Inside a robot's forearm, this part ties two side plates together and holds a suction hose on the centre line, so that the hose can't creep along the arm. The plates' inner faces are 79 mm apart, each with two M3 clearance holes 9 mm above and below the centre line; the hose is corrugated, 38 mm over its crests with a 6 mm pitch. Steel ropes with 4 mm turnbuckles run along the arm 35 mm to each side and 22 mm above and below the centre, and must stay clear; a thin cable in a grommet for a 6.5 mm hole passes 31 mm to one side. The hand's twist can reach 12 N m, of which this part takes half, and the arm needs one, 20 a year.

Everything lies in one plane, so a flat plate does it: 6061-T6, 6 mm thick, laser cut and black anodised.

The middle is a 50 mm ring with a 37.7 mm hole, 0.3 mm under the hose's crests, so it grips. At 6 mm it is as thick as the hose's pitch, so it always bears on a full crest's width.

Outside the ring the plate narrows to 28 mm. The turnbuckles then pass 22 - 2 - 14 = 6 mm clear.

Each end has two M3 threads, 18 mm apart, tapped into the edge. Half of 12 N m, shared by two ends, is 3 N m, or 167 N on each screw. There is a cable hole on both sides, so the rib fits either way round.

The model, in FreeCAD:

```python
"""Forearm rib."""

import FreeCAD as App
import Part
from FreeCAD import Vector

PITCH = {2.5: 0.45, 3: 0.5, 4: 0.7, 5: 0.8, 6: 1.0}
FORE_X = 39.5
RIB_T = 6
RIB_SCREWS = (-9, 9)
RIB_WAY_X = 31
RIB_WAY_D = 6.5
HOSE_D = 38
X = Vector(1, 0, 0)


def on(point, normal):
    """A place at point whose z looks along normal."""
    return App.Placement(point, App.Rotation(Vector(0, 0, 1), normal))


def turned(*profile):
    """A solid of revolution about z, from (radius, z) corners."""
    points = [Vector(r, 0, z) for r, z in profile]
    face = Part.Face(Part.makePolygon(points + points[:1]))
    return face.revolve(Vector(0, 0, 0), Vector(0, 0, 1), 360)


def blind_thread(d, depth):
    """The room of a tapped hole from z = 0 down: thread, three more pitches of core hole, and the drill's point."""
    core, end = (d - PITCH[d]) / 2, depth + 3 * PITCH[d]
    return turned((0, 0), (d / 2, 0), (d / 2, -depth), (core, -depth), (core, -end), (0, -end - 0.6 * core))


half = FORE_X

plate = Part.makeBox(2 * half, 28, RIB_T, Vector(-half, -14, 0))
plate = plate.fuse(Part.makeCylinder((HOSE_D + 12) / 2, RIB_T)).removeSplitter()
corners = [
    e for e in plate.Edges
    if e.BoundBox.ZLength > RIB_T - 0.1
    and abs(e.CenterOfMass.x) < half - 1
    and abs(abs(e.CenterOfMass.y) - 14) < 0.1
]
plate = plate.makeFillet(5, corners)

cuts = [Part.makeCylinder((HOSE_D - 0.3) / 2, RIB_T)]
for x in (-RIB_WAY_X, RIB_WAY_X):  # ways for the gripper's lead
    cuts.append(Part.makeCylinder(RIB_WAY_D / 2, RIB_T, Vector(x, 0, 0)))
for y in RIB_SCREWS:
    for side in (1, -1):
        thread = blind_thread(3, 8)
        thread.Placement = on(Vector(side * half, y, RIB_T / 2), X * side)
        cuts.append(thread)

result = plate.cut(cuts)
Part.show(result)
```
